A floor-cleaning robot carries its squeegee on two hangers below the frame. This part bridges the frame and holds those hangers. Datum: the middle of the robot's width, at the hangers' top faces and on their centre line.

- Side plates of mild steel: inner faces 200 mm to each side.
- Hangers: 5 mm mild steel, from 55.6 to 60.6 mm out on each side, 34 mm long fore and aft. They meet the part from below; their hinge pin lies 133 mm down and 51 mm ahead.
- Exhaust silencer: 86 mm to the right. Its body, 46 mm in diameter, sits below; its M32 stub passes up through the part and takes a nut 4 mm high and 37 mm across flats. The thread is 14 mm long.
- Load: 800 N forwards or backwards, with up to 200 N upwards, shared by the two hinge pins.
- Moving links pass 33 mm ahead of the centre line at each end.
- Damp air, splashes of detergent.
- 300 a year.

The hard case is twist: 800 N acts 133 mm below the part and 200 N acts 51 mm ahead, so each half carries 58 N m to its side plate.

I choose a channel of 4 mm S235, laser-cut, bent twice, welded in and painted. It is 400 mm long, 54 mm wide and 26 mm high. Its open side faces up, which leaves a flat underside for the 34 mm hangers and lets a hand reach the silencer's nut. A closed tube would resist twist far better but would hide that nut.

Between the side plates this channel is also a trough. The silencer fills its large hole, so without another, splashes would stand in it and rust it. An 8 mm drain hole in the floor lets them out; it lies midway between the hangers, where there is hardly any twist.

An open section works hard here: 58,000 × 4 / 1,980 mm⁴ gives about 117 MPa of shear, against some 136 MPa at yield. At the silencer's hole the same sum gives 180 MPa. That weak stretch is short, which helps, but it must be tested.

The front flange ends 27 mm ahead of the centre line, 6 mm clear of the links. One 32.5 mm hole takes the silencer's stub; the nut measures 42.7 mm over its corners, but the floor is flat for only 38 mm between the bends. The corners would ride up on the bends by 0.8 mm, so the nut needs a 2 mm washer under it, 33 mm inside and 37 mm outside. Floor, washer and nut then use 4 + 2 + 4 = 10 of the 14 mm of thread.

The silencer's body starts 86 − 23 − 60.6 = 2.4 mm outside the right hanger, too close for a 4 mm weld. The middle 20 mm of that hanger's outer face must stay free of weld; its inner face is welded along its whole length.

CAD program (CadQuery, mm):

```python
"""Cross member."""

import cadquery as cq

EXHAUST = (50, -94, -48, 32)
SIDE_X = 200
CROSS_T = 4
CROSS_Y = -151
CROSS_W = 54
SILENCER_AT = (86, CROSS_Y)
DRAIN_D = 8  # lets splashes out of the channel, midway between the hangers

channel = (
    cq.Workplane("XY")
    .box(2 * SIDE_X, CROSS_W, 26, centered=(True, True, False))
    .edges("|X and <Z")
    .fillet(2 * CROSS_T)
)
inside = (
    cq.Workplane("XY", origin=(0, 0, CROSS_T))
    .box(2 * SIDE_X, CROSS_W - 2 * CROSS_T, 26 - CROSS_T, centered=(True, True, False))
    .edges("|X and <Z")
    .fillet(CROSS_T)
)
holes = (
    cq.Workplane("XY")
    .moveTo(SILENCER_AT[0], 0)
    .circle((EXHAUST[3] + 0.5) / 2)
    .moveTo(0, 0)
    .circle(DRAIN_D / 2)
    .extrude(CROSS_T)
)
member = channel.cut(inside).cut(holes)

result = member
```
